In a 63 A switch this piece carries the load current from a cable clamp to the common conductor. It lies on the floor of a steel cage 6.9 mm wide inside and 8.4 mm long, 1.2 mm above the cage's underside, and the cable is pressed on it with about 3.8 kN. The conductor offers a flat upright face 7.6 mm from the cage's centre; there it reaches from 1.9 mm on one side of the cage's mid-plane to 7.8 mm on the other, between 4.3 and 7.5 mm above the cage's underside. The joint is permanent. 100,000 are needed a year.

Copper keeps the loss low, and a strip with one bend covers the whole path, so it comes from a progressive die.

The strip is 1.2 x 6 mm, which leaves 0.45 mm each side in the cage. At 63 A it carries 8.75 A/mm²; that is acceptable because the path is short and the cable draws heat away. The flat part runs the full 8.4 mm of the cage, so the whole clamp bears on copper.

Beyond the cage it turns up, with a 1 mm inside radius, into a leg whose outer face meets the conductor at 7.6 mm. The conductor lies to one side of the cage, and a plain leg would overlap it by only 4.9 mm. A flag, 2.8 mm wide and 3.5 mm high, extends the leg to that side and brings the overlap to 7.7 mm for the resistance weld.

The model, in OpenSCAD:

```openscad
// Load tongue.

$fn = 96;

PLAY = 0.2;
PARTITION = 27;
COPPER = 1.5;
LEG_X = PARTITION - (PLAY + COPPER) / 2;
TERMINAL_X = 34.5;
CAGE_T = 1.2;
CAGE_L = 8.4;
TONGUE_T = 1.2;
TONGUE_R = 1;
TONGUE_W = 6;
FLAG_W = 3.5;
FLAG_H = 2.8;
TONGUE_BACK = TERMINAL_X - LEG_X - (COPPER + TONGUE_T) / 2;
SILL = CAGE_T + TONGUE_T;
LOAD_LEG = 6.9;

side = 1;
leg = LOAD_LEG;

function arc(centre, r, from, to, steps = $fn / 4) =
    [for (i = [0 : steps])
        let (a = from + (to - from) * i / steps)
        centre + r * [cos(a), sin(a)]];

// A strip with one bend, its width about z = 0.
module tongue(leg, thick, radius, width) {
    back = -TONGUE_BACK - thick / 2;
    top = CAGE_T + leg;
    bend = [back + thick + radius, SILL + radius];

    linear_extrude(height = width, center = true)
        polygon(concat(
            [[CAGE_L / 2, SILL - thick]],
            arc(bend, radius + thick, 270, 180),
            [[back, top], [back + thick, top]],
            arc(bend, radius, 180, 270),
            [[CAGE_L / 2, SILL]]
        ));
}

// The flag runs on into the leg, down to the strip's middle.
module flag(leg, side) {
    height = TONGUE_W / 2 + FLAG_H;

    translate([-TONGUE_BACK, CAGE_T + leg - FLAG_W / 2, side * height / 2])
        cube([TONGUE_T, FLAG_W, height], center = true);
}

union() {
    tongue(leg, TONGUE_T, TONGUE_R, TONGUE_W);
    flag(leg, side);
}
```
